Lid of the dry box in a pool robot. x runs back from the drive axle, y from the middle, heights from the box's rim.
- Box opening 118.7 x 227 mm, centred at x = 84.25. A gasket lies in the rim. Screw holes: x = 15 and 153.5 at y = ±22, ±66, ±110; x = 73 and 116 at y = ±123.5.
- Pump motor hangs below at (104, 0) with a 2 mm heat plate between: 14 mm boss, four self-sealing M4 screws with O-rings, put in from above, on a 36 mm circle, 0.8 kg, 17 W of heat.
- Its shaft passes two seals, 16 mm outside and 7 mm wide each.
- A water duct stands above on four points, 47 mm from the shaft at 45°, height 20.
- Four M16 fittings at x = 41, y = ±40 and ±72.
- Outside: water at 25 kPa. Inside: lithium cells.
- 20,000 a year.

Water presses on 126 x 234 mm with 25 kPa, about 740 N, so the cover must stay flat enough to seal. I mould it in flame-retardant PBT with 30% glass: stiff, stable in water and safe beside cells.

The plate is 3.5 mm. Bare, it would see about 19 MPa (0.6 x 0.025 x 126² / 3.5²). Four ribs, 5 mm high, cross the short span, and one runs along the fittings. The middle 110 mm, between pump motor and duct, has no cross ribs, so I count on the full 19 MPa there. Even doubled at the holes, that is 38 MPa, and this PBT breaks above 100. It does bow: at a modulus of 9000 MPa and with its edges free to tilt, by 1.7 mm in the middle (0.104 x 0.025 x 126⁴ / (9000 x 3.5³)). The edge then tilts by 0.043 (3.2 x 1.7 / 126), and over the gasket, 3.5 mm outside the opening, it lifts by 0.15 mm. The 3 mm cord in its 2.4 mm groove is squeezed by 0.6 mm, so 0.45 mm is left and the joint stays shut; the screws lessen the tilt further.

A boss, 14 mm high, takes both seals in one bore. It is concentric with the motor's 14.1 mm seat, so the lips run true. Four posts carry the duct to its height, so propeller and duct are located from the same piece.

Below, a spigot 4 mm deep enters the opening with about 0.35 mm of play and centres the cover before the sixteen screws go in. The gasket's side stays flat. Everything draws vertically, without slides.

The model, in FreeCAD:

```python
"""Box cover. The box's rim, from which the brief gives heights, lies at z = 144."""

import FreeCAD as App
import Part
from FreeCAD import Vector
from math import cos, radians, sin, tan

DRAFT = 1
SIDES = (-1, 1)  # left, right
PILOT = {2.9: 2.3, 3.9: 3.1}  # cored holes for thread-forming screws
CLEAR = {2.9: 3.3, 3.9: 4.4, 3: 3.2, 4: 4.3}
GRILLE_X = 104
BOX_X0, BOX_X1, BOX_Y, BOX_Z0, BOX_Z1, BOX_WALL, BOX_R = 23.5, 145, 114.9, 21, 144, 3.5, 5
BOX_LEAN = (BOX_Z1 - BOX_Z0) * tan(radians(DRAFT))
FLANGE_W = 10.5
BOX_COVER_T = 3.5
BOX_SCREWS = [(x, y) for x in (15, 153.5) for y in range(-110, 111, 44)] + [(x, s * 123.5) for x in (73, 116) for s in SIDES]
SEAL_OD = 16
SEAL_W = 7
PUMP_PCD = 36
PUMP_BOSS = 14
DUCT_Z = 164
DUCT_POSTS_R = 47
OUTLET_X, OUTLET_D, VALVE_Y = 41, 16, -40  # a row of M16 x 1.5 fittings in the cover
OUTLETS = {"Charge": (-72, 0), "Light": (40, 180), "Switch": (72, 90)}  # y of each receptacle, and the heading of its plug


def seat(x, y, z0, z1):
    """The placement at z0 whose own z points toward z1."""
    return App.Placement(Vector(x, y, z0), App.Rotation(Vector(1, 0, 0), 0 if z1 > z0 else 180))


def post(x, y, z0, z1, d, draft=DRAFT, mouth=0.0):
    """A round boss or core, d across at z0, that narrows toward z1. Lead-in: a bore's mouth at z0."""
    long = abs(z1 - z0)
    r = lambda along: d / 2 - along * tan(radians(draft))
    if mouth:
        shape = turned([(0, 0), (r(0) + mouth, 0), (r(mouth), mouth), (r(long), long), (0, long)])
    elif draft:
        shape = Part.makeCone(r(0), r(long), long)
    else:
        shape = Part.makeCylinder(r(0), long)
    shape.Placement = seat(x, y, z0, z1)
    return shape


def pilot(x, y, z0, z1, screw):
    """A cored hole for a thread-forming screw, with its mouth at z0."""
    return post(x, y, z0, z1, PILOT[screw] + 0.1, 0.5, mouth=0.3)


def outline(long, wide, radius, z):
    """A rectangle about the z axis, with round corners if it has a radius."""
    corners = [(1, 1), (-1, 1), (-1, -1), (1, -1)]
    if not radius:
        points = [Vector(sx * long / 2, sy * wide / 2, z) for sx, sy in corners]
        return Part.makePolygon(points + points[:1])
    arcs = [
        Part.makeCircle(radius, Vector(sx * (long / 2 - radius), sy * (wide / 2 - radius), z), Vector(0, 0, 1), 90 * i, 90 * i + 90)
        for i, (sx, sy) in enumerate(corners)
    ]
    edges = []
    for arc, following in zip(arcs, arcs[1:] + arcs[:1]):
        edges += [arc, Part.makeLine(arc.Vertexes[-1].Point, following.Vertexes[0].Point)]
    return Part.Wire(edges)


def block(x, y, z0, z1, long, wide, radius=0.0, draft=DRAFT):
    """A pad, rib or core, long x wide at z0, that narrows toward z1."""
    height = abs(z1 - z0)
    inset = height * tan(radians(draft))
    far = outline(long - 2 * inset, wide - 2 * inset, radius - inset if radius else 0, height)
    shape = Part.makeLoft([outline(long, wide, radius, 0), far], True, True)
    shape.Placement = seat(x, y, z0, z1)
    return shape


def turned(points):
    """An outline in radius and z, turned about z."""
    profile = Part.makePolygon([Vector(r, 0, z) for r, z in points + points[:1]])
    return Part.Face(profile).revolve(Vector(0, 0, 0), Vector(0, 0, 1), 360)


def polar(r, angle):
    return r * cos(radians(angle)), r * sin(radians(angle))


def circle_of(r, count, first=0):
    return [polar(r, first + 360 * k / count) for k in range(count)]


def box_rim(out, z0, z1, draft=0):
    """The outline of the box's top edge, moved out by so much."""
    grow = BOX_LEAN + out
    return block((BOX_X0 + BOX_X1) / 2, 0, z0, z1, BOX_X1 - BOX_X0 + 2 * grow, 2 * (BOX_Y + grow), BOX_R + grow, draft)


BOX_TOP = BOX_Z1 + BOX_COVER_T
OUTLETS_Y = [y for y, _ in OUTLETS.values()] + [VALVE_Y]


def duct_posts():
    return [(GRILLE_X + x, y) for x, y in circle_of(DUCT_POSTS_R, 4, 45)]


def pump_screws():
    return [(GRILLE_X + x, y) for x, y in circle_of(PUMP_PCD / 2, 4)]


def make_box_cover():
    cover = box_rim(FLANGE_W, BOX_Z1, BOX_TOP, DRAFT)
    parts = [box_rim(-BOX_WALL - 0.4, BOX_Z1, BOX_Z1 - 4, 2).cut(box_rim(-BOX_WALL - 2.4, BOX_Z1, BOX_Z1 - 4, -2))]  # spigot
    parts += [block(84, s * y, BOX_TOP, BOX_TOP + 5, 126, 2) for s in SIDES for y in (55, 92)] + [block(28, 0, BOX_TOP, BOX_TOP + 5, 2, 220)]
    parts += [post(GRILLE_X, 0, BOX_TOP, BOX_TOP + 2 * SEAL_W, SEAL_OD + 6), *[post(x, y, DUCT_Z, BOX_Z1 + 1, 7.6, -DRAFT) for x, y in duct_posts()]]
    cover = cover.multiFuse(parts).removeSplitter()
    holes = [post(GRILLE_X, 0, BOX_Z1, BOX_TOP, PUMP_BOSS + 0.1, 0, mouth=0.4), post(GRILLE_X, 0, BOX_TOP + 2 * SEAL_W, BOX_TOP, SEAL_OD, 0.5, mouth=0.6)]
    holes += [post(x, y, BOX_Z1, BOX_TOP, CLEAR[2.9], 0) for x, y in BOX_SCREWS] + [post(x, y, BOX_Z1, BOX_TOP, CLEAR[4], 0) for x, y in pump_screws()]
    holes += [post(OUTLET_X, y, BOX_TOP, BOX_Z1, OUTLET_D + 0.2, 0, mouth=0.3) for y in OUTLETS_Y] + [pilot(x, y, DUCT_Z, BOX_TOP, 3.9) for x, y in duct_posts()]
    return cover.cut(holes).removeSplitter()


result = make_box_cover()
Part.show(result)
```
